- The flexible, non-turning gear of a hollow strain wave drive, 81 rotor turns to one of the output. Heights run from its rear face.
- Rear: housing 80 across, with a 65 mm spigot 3 long, sealed by a 1 mm O-ring round it.
- Front: bearing ring seated at 3, with a 66.6 mm recess 2.1 deep.
- On a 74 mm circle of 32 equal places, 8 M2 screws pass through at every fourth place. Four M2 from the front end here, midway in every second gap between them; 20 M3 pass through the rest.
- Mating gear: 162 internal teeth, module 0.3, 25°, from 20.3 to 26.8. It is the output.
- Inside, an oval ball bearing of 46.5 mm nominal, from 20.2 to 26.4, lifts the teeth by 0.26 at two opposite places, at up to 3,320 rpm.
- Free space between 40 and 50 mm diameter; a plate lies at 27.
- 30 Nm rated, 66 peak, 150 in a rare brake stop.
- Runs in grease; 2,000 a year; finest hob module 0.3.

With 162 teeth outside and 81:1 wanted, this gear has 160: 162 / (162 − 160) = 81. The pitch diameter is then 48 mm.

It has to be stiff in twist and soft in bending, and open in the middle, so it is a hat with a thick brim and a thin tube. Wall and diaphragm are 0.2 mm. At 66 Nm the wall shear is 66,000 / (2π × 23.35² × 0.2) = 96 MPa; a thicker wall would lower that but raise the bending stress of every wave. The knee between them is rounded at 1.2 mm outside, since the wave bends it twice a turn.

I turn it from 42CrMo4, hob the teeth and tumble it, because scratches start fatigue cracks. The lifted tube opens like a cone, so the teeth are relieved by 0.03 mm at the inner end and 0.035 at the rim, and neither end digs in. The four M2 threads are in the 3 mm brim.

The model, in build123d:

```python
"""Flexspline. Drawn round, as it is made; the wave generator springs its toothed end into the circular spline at two places"""

import math
from build123d import *

BODY_D = 80  # h7, the host's pilot
BRIM_H = 3
EDGE = 0.3  # edge break and lead-in
PILOT = 0.01  # taken off each spigot that centres the gear, which is gauged to its mate: the cam runs within 0.02 of the circular spline's axis
CLEAR = {1.6: 1.8, 2: 2.2, 2.5: 2.9, 3: 3.4}
MOUNT_PCD, MOUNT_PLACES = 74, 32
_mount = [(k + 0.5) * 360 / MOUNT_PLACES for k in range(MOUNT_PLACES)]
RING_SCREW_ANGLES = _mount[1::4]
BRIM_SCREW_ANGLES = _mount[3::8]
MOUNT_ANGLES = [a for a in _mount if a not in RING_SCREW_ANGLES + BRIM_SCREW_ANGLES]
MODULE, FLEX_TEETH, PRESSURE_ANGLE = 0.3, 160, 25
INNER_RELIEF, RIM_RELIEF = 0.03, 0.035  # the flexspline's teeth are crowned to suit the cone, so that neither end digs in
ADDENDUM = 0.55 * MODULE
FLEX_PD = MODULE * FLEX_TEETH
FLEX_TIP_D, FLEX_ROOT_D = FLEX_PD + 2 * ADDENDUM, FLEX_PD - 2.5 * MODULE
FLEX_BORE, FLEX_WALL, DIAPHRAGM, FLEX_KNEE_R = 46.5, 0.2, 0.2, 1.2
FLEX_BOSS_D, FLEX_BOSS_H = 66.6, 1.8  # pilot in the outer ring
FLEX_SEAT_D = 65  # pilot on the front housing
FLEX_H, TOOTH_W = 26.5, 6.4
RIM_LEAD_IN = 0.1
GLAND_W = 1.3
GLAND_H = 0.8
DOWN = (Align.CENTER, Align.CENTER, Align.MAX)


def circle_points(pcd, angles):
    return [(pcd / 2 * math.cos(math.radians(a)), pcd / 2 * math.sin(math.radians(a))) for a in angles]


def places(pcd, angles, z=0, flip=False):
    """Places on a bolt circle; flipped ones look down."""
    return [Location((x, y, z), (180 * flip, 0, 0)) for x, y in circle_points(pcd, angles)]


def half_section(outside, inside):
    """Sketch of a turned piece. Both lists rise, as (diameter, z); a third number chamfers that corner, or rounds it if negative."""
    corners = outside + inside[::-1]
    with BuildSketch(Plane.XZ) as sketch:
        with BuildLine():
            Polyline(*[(c[0] / 2, c[1]) for c in corners], close=True)
        make_face()
        for d, z, size in (c for c in corners if len(c) == 3):
            corner = sketch.vertices().sort_by_distance((d / 2, z, 0))[0]
            chamfer(corner, size) if size > 0 else fillet(corner, -size)
    return sketch.sketch


def tooth_outline(teeth, pitch_d, tip_d, root_d, shift):
    """Corners of a ring of outward teeth, the first on +x; the circular spline's gaps have this form too. At 160 teeth the flanks are straight."""
    slope, corners = math.tan(math.radians(PRESSURE_ANGLE)), []
    for k in range(teeth):
        for side, d in ((-1, root_d), (-1, tip_d), (1, tip_d), (1, root_d)):
            half = math.pi * MODULE / 4 - (d - pitch_d) / 2 * slope
            angle = 2 * math.pi * k / teeth + side * half / (pitch_d / 2)
            corners.append(((d / 2 + shift) * math.cos(angle), (d / 2 + shift) * math.sin(angle)))
    return corners


def flexspline_section():
    top, tube, gland, teeth = BRIM_H + FLEX_BOSS_H, FLEX_BORE + 2 * FLEX_WALL, FLEX_SEAT_D + 2 * GLAND_W, FLEX_H - TOOTH_W
    outside = [(BODY_D, 0, EDGE), (BODY_D, BRIM_H, EDGE), (FLEX_BOSS_D - PILOT, BRIM_H), (FLEX_BOSS_D - PILOT, top, EDGE), (tube, top, -FLEX_KNEE_R),
               (tube, teeth - 1.5), (FLEX_TIP_D, teeth), (FLEX_TIP_D, FLEX_H, 0.2)]
    inside = [(gland, 0), (gland, GLAND_H), (FLEX_SEAT_D, GLAND_H, EDGE), (FLEX_SEAT_D, top - DIAPHRAGM, -0.5),
              (FLEX_BORE, top - DIAPHRAGM, -FLEX_KNEE_R - DIAPHRAGM), (FLEX_BORE, FLEX_H, RIM_LEAD_IN)]
    return outside, inside


def tooth_crown():
    """Heights on the flexspline with their profile shift, from the hob's run-out to the rim."""
    return [(FLEX_H - TOOTH_W - 2, -INNER_RELIEF), (FLEX_H - TOOTH_W, -INNER_RELIEF), (FLEX_H - TOOTH_W / 2, 0), (FLEX_H, -RIM_RELIEF)]


def flex_tooth_gaps():
    with BuildPart() as gaps:
        with Locations((0, 0, FLEX_H)):
            Cylinder(FLEX_TIP_D / 2 + 1, FLEX_H - tooth_crown()[0][0], align=DOWN)
        for z, shift in tooth_crown():
            with BuildSketch(Plane.XY.offset(z)):
                Polygon(*tooth_outline(FLEX_TEETH, FLEX_PD, FLEX_TIP_D + MODULE / 2, FLEX_ROOT_D, shift), align=None)
        loft(ruled=True, mode=Mode.SUBTRACT)
    return gaps.part


with BuildPart() as hat:
    revolve(half_section(*flexspline_section()), Axis.Z)
    with Locations(*places(MOUNT_PCD, MOUNT_ANGLES, BRIM_H)):
        Hole(CLEAR[3] / 2)
    with Locations(*places(MOUNT_PCD, RING_SCREW_ANGLES, BRIM_H)):
        Hole(CLEAR[2] / 2)
    with Locations(*places(MOUNT_PCD, BRIM_SCREW_ANGLES, BRIM_H)):
        Hole(2 / 2)
    add(flex_tooth_gaps(), mode=Mode.SUBTRACT)

result = hat.part
```
